At the tail of a quadcopter, an antenna must point up and rearward, clear of the battery, and survive tumbles. Its stem is 3.5 mm thick, its head needs a 15 mm bore, and two leads run forward from its foot to the video unit. Take the bay's floor and the stack's centre as datum, x forward. The bay is 20 mm high, with 5 mm posts at (−71, ±7.4), and the room for this part starts behind x = −66.2. On both sides of it the video tray's soft tail reaches back to x = −72.5, and its two prongs, 22.2 mm apart, are to grip this part. The upper plate's tail is notched between tips at (−80, ±7.4), and its edge lies at x = −75.5 on the centreline. Nothing may stand more than 58 mm above the datum. Quantity: 300 a year.

A rigid mast would snap or tear the antenna in the first tumble. In TPU it folds and springs back. A block sits on both posts with 4.8 mm bores, and at 20.2 mm high it is squeezed between the plates. It is 22.4 mm wide, so it spreads the tray's prongs by 0.1 mm a side.

From it a 9.6 mm mast rises at 45 degrees through the plate's notch to a cup with 1.2 mm walls. The rim ends about 50 mm above the datum, inside the limit. The bore narrows from 4.0 to 3.3 mm, which leads the stem in and then grips it over about 10 mm. No clamp is needed.

A pocket at the block's front gives the two leads room to bend, and a second one from above thins the block. It is moulded upright, parted along the mast's axis. The slanted bore is the awkward feature, and takes a loose core that comes out with each part.

The model, in CadQuery:

```python
"""Antenna holder. A block on the tail posts, and a mast that rises rearward to the antenna's cup, and folds away in a crash."""

import math

import cadquery as cq

BAY_H = 20
TAIL_POST = (-71, 7.4)
TAIL_TIP = (-80, 7.4)
POST_D = 5
MOUNT_H = BAY_H + 0.2  # the top plate squeezes the block as it seats on the posts
SLEEVE_BORE = POST_D - 0.2  # stretched over the posts' knurl, which it also keeps from turning
LEAD_IN = 0.5  # at the mouths of the sleeves
HOLDER_FRONT, HOLDER_SIDE, HOLDER_BACK = -67.1, 11.2, -74
MAST_ANGLE = 45
MAST_FOOT = (-70.6, 8.1)
MAST_L, CUP_L, CONE_L = 50, 14.5, 9.5
CUP_D, CUP_BORE, NECK_D = 17.4, 15, 9.6
STEM_D = 3.5  # of the O3 antenna
NECK_BORE, NECK_GRIP = STEM_D - 0.2, 12  # stretched over the stem, this far up from the mast's foot
THROAT_BORE = STEM_D + 0.5  # it tapers from here to the grip, and leads the stem in
CUP_WALL = (CUP_D - CUP_BORE) / 2
LEAD_ROOM = (5, 5.4, 12.5)  # where its two leads bend toward the unit
HOLDER_CORE_Z = 14.5  # the block is cored from above, down to here
MAST_BLEND, BRIM_R = 4, 0.4
TRAY_PLAN = [(-72.5, 12.5), (-65.5, 18.5), (-29.3, 18.5), (-23.9, 13.6)]  # the video tray's left edge; its prongs grip the block as far back as the first point


def flipped(points):
    """The same points on the right side."""
    return [(x, -y) for x, y in points]


def whole(half):
    """A left half outline, drawn toward +X, closed by its mirror image; counter-clockwise."""
    return flipped(half) + [(x, y) for x, y in reversed(half) if y]


def pairs(*places):
    return [(x, side * y) for x, y in places for side in (1, -1)]


def sleeve_bores(body, places):
    """Bores that grip the posts, with a lead-in at their lower mouths."""
    return (
        body.faces("<Z")
        .workplane(origin=(0, 0, 0))
        .pushPoints(places)
        .cskHole(SLEEVE_BORE, SLEEVE_BORE + 2 * LEAD_IN, 90)
    )


MAST = cq.Plane(
    origin=(MAST_FOOT[0], 0, MAST_FOOT[1]),
    xDir=(-math.cos(math.radians(MAST_ANGLE)), 0, math.sin(math.radians(MAST_ANGLE))),
    normal=(0, 1, 0),
)  # X runs up the mast
BRIM_AT, NECK_AT = MAST_L - CUP_L, MAST_L - CUP_L - CONE_L


def mast_bore():
    """The cup, the throat and the grip on the antenna's stem."""
    cup = [(MAST_L, CUP_BORE / 2), (BRIM_AT + 0.3, CUP_BORE / 2), (NECK_AT, NECK_D / 2 - CUP_WALL - 0.3)]
    stem = [(NECK_AT - 2, THROAT_BORE / 2), (NECK_GRIP, NECK_BORE / 2), (-1, NECK_BORE / 2)]
    return (
        cq.Workplane(MAST)
        .polyline([(-1, 0), (MAST_L, 0), *cup, *stem])
        .close()
        .revolve(360, (0, 0), (1, 0))
    )


x, y = TAIL_TIP
plan = [(HOLDER_BACK, 3), (x + 0.5, y - 0.6), (x + 0.5, y + 0.5), (TRAY_PLAN[0][0], HOLDER_SIDE), (HOLDER_FRONT, HOLDER_SIDE)]
block = cq.Workplane("XY").polyline(whole(plan)).close().extrude(MOUNT_H)

slope = math.atan2((CUP_D - NECK_D) / 2, CONE_L)
setback = MAST_BLEND * math.tan(slope / 2)  # from each corner of the outline to the ends of its blend
dx, dy = setback * math.cos(slope), setback * math.sin(slope)
mast = (
    cq.Workplane(MAST)
    .moveTo(0, 0)
    .lineTo(MAST_L, 0)
    .lineTo(MAST_L, CUP_D / 2)
    .lineTo(BRIM_AT + setback, CUP_D / 2)
    .tangentArcPoint((BRIM_AT - dx, CUP_D / 2 - dy), relative=False)
    .lineTo(NECK_AT + dx, NECK_D / 2 + dy)
    .tangentArcPoint((NECK_AT - setback, NECK_D / 2), relative=False)
    .lineTo(0, NECK_D / 2)
    .close()
    .revolve(360, (0, 0), (1, 0))
)

lead_rooms = (
    cq.Workplane("XY")
    .pushPoints([(HOLDER_FRONT - LEAD_ROOM[0], 0, z) for z in (0, HOLDER_CORE_Z)])
    .box(*LEAD_ROOM, centered=(False, True, False))
)

holder = block.union(mast).cut(mast_bore())
holder = holder.faces(">(-1,0,1)").edges().fillet(BRIM_R)
holder = holder.cut(lead_rooms)
holder = sleeve_bores(holder, pairs(TAIL_POST))

result = holder
```
